Inside our vacuum pump a spring blade holds a removable element down, and it needs something on the wall to be screwed to. Measure from the inside face of that wall, which is 3.04 mm 304L. The blade lies flat on top of your part under two M4 screws, 16 mm apart on a line 26 mm from the wall. It bends downward 18 mm to one side of the screws' midpoint, and your part must end before that.

The blade's tip pushes back upward with 28 N, about 76 mm to the side of that midpoint and 37 mm from the wall. Elements slide past 36 mm from the wall, so stay clear of them. It lives in ultra-high vacuum, is baked at 450 °C, and may trap no gas. Two go in each pump, 1,000 a year.

A flat plate standing out from the wall is enough. It is 4.76 mm 304L, laser cut to 30 x 32 mm and welded to the wall along one 30 mm edge.

The load both bends and twists it. Bending at the wall is 28 N x 37 mm over a section modulus of 113 mm³, or 9 MPa; the twist from the 76 mm offset adds about 10 MPa of shear. Thickness is therefore set by the thread: 4.76 mm gives M4 more than one diameter.

The plate ends 6 mm beyond the screws, 4 mm short of the passing element. Its 15 mm half width stops 3 mm before the blade's bend. Both holes are tapped through, so no gas is shut in under the screws.

The part in CadQuery (millimetres):

```python
"""Wall lug. The origin is midway between the screws, on the underside, with z up; the wall's inside face is at y = 25.96."""

import cadquery as cq

PLATE_T = 4.76  # the plate's thickness
WALL_T = 3.04
M4_D = 4
ROOM_Y = 64  # from the pump's middle to the wall's outside face
LUG_Y = 35  # from the pump's middle to the line of the screws
LUG_W = 30
LUG_EDGE = 6
LUG_PITCH = 16

# tapped through, so that no gas is trapped under the screws
lug = (
    cq.Workplane("XY", origin=(0, -LUG_EDGE, 0))
    .box(LUG_W, ROOM_Y - WALL_T - LUG_Y + LUG_EDGE, PLATE_T, centered=(True, False, False))
    .cut(
        cq.Workplane("XY")
        .rarray(LUG_PITCH, 1, 2, 1)
        .circle(M4_D / 2)
        .extrude(PLATE_T)
    )
)

result = lug
```
